Behind its wheels a robot vacuum drags a wiping pad that spreads water over hard floors and comes off to be washed. The pad hangs under a flat plastic holder 4 mm above the floor, shaped like a segment of a 146 mm radius circle about the robot's centre, cut off 48 mm behind that centre with 10 mm corners, and with a 32 mm wide tab that reaches 6 mm past the middle of its rear edge; water drips through four 1 mm holes 68 mm behind the centre, at 35 and 105 mm to each side, and hook tape on the holder keeps the pad in place. One goes with each of 100,000 robots a year.

The pad has to soak up water from four points, spread it sideways and let go of dirt in the wash. Quilted microfibre does all three, and its looped back grips the hook tape without any part of its own.

It is 5 mm thick in a gap of 4 mm, so the floor presses the pile down by 1 mm. That keeps it in contact over small dips without a spring. A much thicker pad would take weight off the wheels.

Except at the holder's rear tab, which stays bare, the outline follows the holder but stands 0.5 mm proud, so that a small error in placing it leaves no plastic bare. The piece is flat with a plain edge and no holes, so one stroke of a heated cutting die makes it from the roll. The heat seals the edge: cut cold, the quilting's threads would end loose there, and the layers would fray and part in the wash. Cloth, filling and thread must therefore all be polyester or polyamide, which melt.

The part in build123d (millimetres):

```python
"""Mop cloth."""

from build123d import *

DRAFT = 1
BIN_FRONT = -46
MOP_R = 146
CLOTH_T = 5


def rect(x0, x1, y0, y1, r=0):
    with BuildSketch() as sketch:
        with Locations(((x0 + x1) / 2, (y0 + y1) / 2)):
            RectangleRounded(abs(x1 - x0), abs(y1 - y0), r) if r else Rectangle(abs(x1 - x0), abs(y1 - y0))
    return sketch.sketch


def disc(at, d):
    with BuildSketch() as sketch:
        with Locations(at):
            Circle(d / 2)
    return sketch.sketch


def prism(sketches, z0, z1, lean=DRAFT, on=Plane.XY):
    """Extrusions from z0 to z1 that narrow toward z1 by the draft angle."""
    base = on.offset(z0)
    way, solids = base.z_dir * (1 if z1 > z0 else -1), []
    for sketch in sketches if isinstance(sketches, list) else [sketches]:
        for face in sketch.faces():
            solid = Solid.extrude(base * face, way * abs(z1 - z0))
            sides = [f for f in solid.faces() if abs(f.normal_at().dot(way)) < 0.01]
            solids.append(solid.draft(sides, Plane(base.origin, z_dir=way), lean) if lean else solid)
    return solids


def pad(*args, **words):
    add(prism(*args, **words))


O = (0, 0)


def mop_outline(by=0):
    face = (disc(O, 2 * (MOP_R - by)) & rect(-200, 200, BIN_FRONT - 2 - by, -200)).face()
    return Sketch([face.fillet_2d(10 - by, face.vertices())])


with BuildPart() as cloth:
    pad(mop_outline(-0.5), 0, CLOTH_T, 0)

result = cloth.part
```
